Small DC motors in a toy's gearbox, two per toy and 300,000 a year, each need a first pinion that runs greased at 6,000 rpm and passes up to 0.7 mN m. Measured from the motor's front face, the knurled 2 mm shaft ends at 7 mm, the gearbox floor is at 2.1 mm, and the mating nylon gear fills 2.7 to 4.5 mm: 30 teeth, module 0.5, 20 degrees, profile shift −0.3, at 10.05 mm centre distance. The pinion needs 10 teeth for the ratio, must be placed along the shaft without a gauge, and has to stay clear of another gear that passes over its end at 9.7 mm.

At 0.7 mN m the tooth force is only 0.7 / 2.5 = 0.28 N, so plastic is ample. Acetal runs well against the nylon gear, and moulding gives the teeth at no extra step.

Ten teeth of module 0.5 would be undercut. A profile shift of +0.3 reduces that, thickens the roots and matches the gear's −0.3. It leaves 1.06 mm between tooth root and bore.

The bore is 1.94 mm, a press fit of 0.06 mm on the shaft, and it is blind, 4.5 mm deep. The pinion is pushed on until it stops on the shaft's end, which places it from 2.5 to 7.9 mm: 0.4 mm off the floor, across the whole gear, and 1.8 mm short of the gear that passes over it. A chamfer leads the shaft in.

The part in build123d (millimetres):

```python
"""Motor pinion. z = 0 is its open end, 2.5 mm from the motor's front face, and z runs away from the motor.
MOTOR_X (the motor's front face), PINION_X and SHAFT_END are measured from the toy's middle."""

import math
from build123d import *

DRAFT = 0.6
GAP = 0.1
LEAD = 0.3
MODULE = 0.5
SHIFT = 0.3
BACKLASH = 0.03
PINION = 10
PRESSURE = 20
MOTOR_X = 12.5
MOTOR_SHAFT = 2
PINION_X = (15, 20.4)
SHAFT_END = MOTOR_X + 7


def polar(centre, distance, angle):
    return (centre[0] + distance * math.cos(math.radians(angle)), centre[1] + distance * math.sin(math.radians(angle)))


UP = (0, 0, 1)
CUT = Mode.SUBTRACT


def peg(start, way, d, length, draft=DRAFT):
    """A boss or a core pin, d across at its start, that widens along its way by the draft."""
    plane = Plane(start, z_dir=way)
    if not draft:
        return Solid.make_cylinder(d / 2, length, plane)
    return Solid.make_cone(d / 2, d / 2 + length * math.tan(math.radians(draft)), length, plane)


def funnel(mouth, way, d, size=LEAD):
    """The lead-in of a hole."""
    return Solid.make_cone(d / 2 + size, d / 2 - GAP, size + GAP, Plane(mouth, z_dir=way))


def toothed(count, shift, z):
    """An involute outline at height z, with a tooth on +x."""
    pitch, pressure = MODULE * count / 2, math.radians(PRESSURE)
    base, root, tip = pitch * math.cos(pressure), pitch + MODULE * (shift - 1.25), pitch + MODULE * (shift + 1)
    half = (MODULE * (math.pi / 2 + 2 * shift * math.tan(pressure)) - BACKLASH) / (2 * pitch) + math.tan(pressure) - pressure
    flank = []
    for k in range(7):
        r = root + (tip - root) * k / 6
        roll = math.acos(min(base / r, 1))
        flank.append((r, math.degrees(half - math.tan(roll) + roll)))
    step = 360 / count
    with BuildSketch(Plane.XY.offset(z)) as gear:
        with BuildLine():
            for middle in (k * step for k in range(count)):
                rising, falling = ([polar((0, 0), r, middle + s * a) for r, a in flank] for s in (-1, 1))
                Spline(rising)
                Line(rising[-1], falling[-1])
                Spline(falling)
                Line(falling[0], polar((0, 0), root, middle + step - flank[0][1]))
        make_face()
    return gear.sketch


with BuildPart() as pinion:
    extrude(toothed(PINION, SHIFT, 0), amount=PINION_X[1] - PINION_X[0])
    # Blind bore: the pinion is pressed on until it stops on the shaft's end
    add([peg((0, 0, 0), UP, MOTOR_SHAFT - 0.06, SHAFT_END - PINION_X[0], 0), funnel((0, 0, 0), UP, MOTOR_SHAFT - 0.06)], mode=CUT)

result = pinion.part
```
